- Protects the rear of a racing quadcopter when it lands or slides tail first, and holds the receiver's T aerial spread across the tail.
- Datum: upper face of the bottom plate, on the centre plane, Y toward the tail.
- Bottom plate: 2.5 mm thick, 28.4 wide at the tail, ending at Y 97.6. The frame's feet reach 3 mm below it.
- Two standoffs rise from the plate at (±10.6, 93.4), 5 mm across and 5.5 over a knurl at their foot. They can be fitted into this part before they are screwed down.
- Above, an antenna holder has its back wall at Y 115; its lower end is 13.5 mm up. The bumper must touch first.
- The aerial is up to 2.5 mm thick.
- The frame's box allows Y 130.
- 1,200 a year; printing flexible plastic isn't possible.

Two prongs reach back to Y 119, 4 mm past the antenna holder's wall, and meet the ground before the holder does. They are TPU, which bends and recovers. Injection moulding replaces the printing that the shop can't do.

The body lies 4 mm high on the bottom plate, with 4.9 mm bores that grip the standoffs' knurled feet. Behind the plate it reaches down another 2.5 mm, level with the plate's underside, and so covers the sheet's edge. A gap of 0.3 mm there lets it seat without forcing.

Each prong is hollowed by 4.3 mm from below, since a solid lump 6.5 mm deep would sink as it cools. The last 8.5 mm stay solid round a 3 mm cross hole at Y 114, which holds the aerial. Two side pins in the mould form these holes. The walls have 1° of draft.

The part in OpenSCAD (millimetres):

```openscad
// Tail bumper. Origin in its upper face. It lies on the bottom plate, and reaches down behind it.

$fn = 96;
EPS = 0.01;

PLATE_T = 2.5;
WINDOW_R = 1.1;  // corners of the hollows
TAIL_POST = [10.6, 93.4];
TAIL_END_Y = 97.6;
POST_D = 5;
DRAFT = 1;
SLEEVE_D = 8.8;
SLEEVE_LEAD = 0.4;
SLEEVE_BORE = POST_D - 0.1;  // stretched over the standoff's knurled foot
BUMPER_H = 4;
BUMPER_PLAY = 0.3;
BUMPER_EDGE = [
    [6, 90, 2], [8, 88.8, 2], [14.4, 88.8, 3], [17.8, 119, 0.6], [11.5, 119, 0.6], [8, 108, 3],
    [2.5, 101, 2]];
BUMPER_HOLLOW = [[4, 100], [13.5, 100], [14.7, 110.5], [11, 110.5], [9.8, 107]];  // under each prong
BUMPER_HOLLOW_DEPTH = 4.3;
AERIAL_D = 3;  // cross hole for the receiver's T aerial
AERIAL_Y = 114;

function unit(v) = v / norm(v);

// All corners of a symmetric outline, from those of its right half.
function whole(half) =
    concat(half, [for (i = [len(half) - 1 : -1 : 0]) [-half[i].x, half[i].y, half[i][2]]]);

// A polygon with rounded corners, moved in by inset; a corner is [x, y] or [x, y, its own radius].
// The corners run counterclockwise.
function outline(corners, radius, inset) = [
    for (k = [0 : len(corners) - 1])
        let (
            n = len(corners),
            c = corners[k],
            a = corners[(k + n - 1) % n],
            b = corners[(k + 1) % n],
            r = len(c) > 2 ? c[2] : radius,
            at = [c.x, c.y],
            back = unit([a.x, a.y] - at),
            on = unit([b.x, b.y] - at),
            half = acos(back * on) / 2,
            centre = at + unit(back + on) * r / sin(half),
            turn = sign(cross(on, back)),  // -1 at an inner corner
            start = atan2(back.x, -back.y),
            sweep = turn * (180 - 2 * half),
            steps = ceil($fn * abs(sweep) / 360)
        )
        for (i = [0 : steps])
            let (angle = start + sweep * i / steps)
            centre + (turn * r - inset) * [cos(angle), sin(angle)]
];

// An outline, true to size at z = 0, that narrows upwards by the draft.
module drafted(corners, from, to, radius = 0) {
    low = outline(corners, radius, from * tan(DRAFT));
    high = outline(corners, radius, to * tan(DRAFT));
    n = len(low);
    polyhedron(
        points = concat([for (p = low) [p.x, p.y, from]], [for (p = high) [p.x, p.y, to]]),
        faces = concat(
            [[for (i = [0 : n - 1]) i]],
            [[for (i = [n - 1 : -1 : 0]) n + i]],
            [for (i = [0 : n - 1]) [i, n + i, n + (i + 1) % n]],
            [for (i = [0 : n - 1]) [i, n + (i + 1) % n, (i + 1) % n]]
        )
    );
}

// Bore from z = 0 down that stretches over a standoff, with a lead-in at both ends.
module sleeve_bore(height) {
    r = SLEEVE_BORE / 2;
    rotate_extrude()
        polygon([
            [0, -height - EPS], [r + SLEEVE_LEAD, -height - EPS], [r + SLEEVE_LEAD, -height],
            [r, SLEEVE_LEAD - height], [r, -SLEEVE_LEAD],
            [r + SLEEVE_LEAD, 0], [r + SLEEVE_LEAD, EPS], [0, EPS]]);
}

difference() {
    mirror([0, 0, 1])
        drafted(whole(BUMPER_EDGE), 0, BUMPER_H + PLATE_T);

    translate([-2 * TAIL_POST.x, TAIL_END_Y + BUMPER_PLAY - 2 * SLEEVE_D, -BUMPER_H - PLATE_T - EPS])
        cube([4 * TAIL_POST.x, 2 * SLEEVE_D, PLATE_T + EPS]);

    for (side = [0, 1])
        mirror([side, 0, 0]) {
            translate([0, 0, -BUMPER_H - PLATE_T])
                drafted(BUMPER_HOLLOW, -EPS, BUMPER_HOLLOW_DEPTH, WINDOW_R);
            translate(TAIL_POST)
                sleeve_bore(BUMPER_H);
        }

    translate([0, AERIAL_Y, -(BUMPER_H + PLATE_T) / 2])
        rotate([0, 90, 0])
            cylinder(d = AERIAL_D, h = 4 * TAIL_POST.x, center = true);
}
```
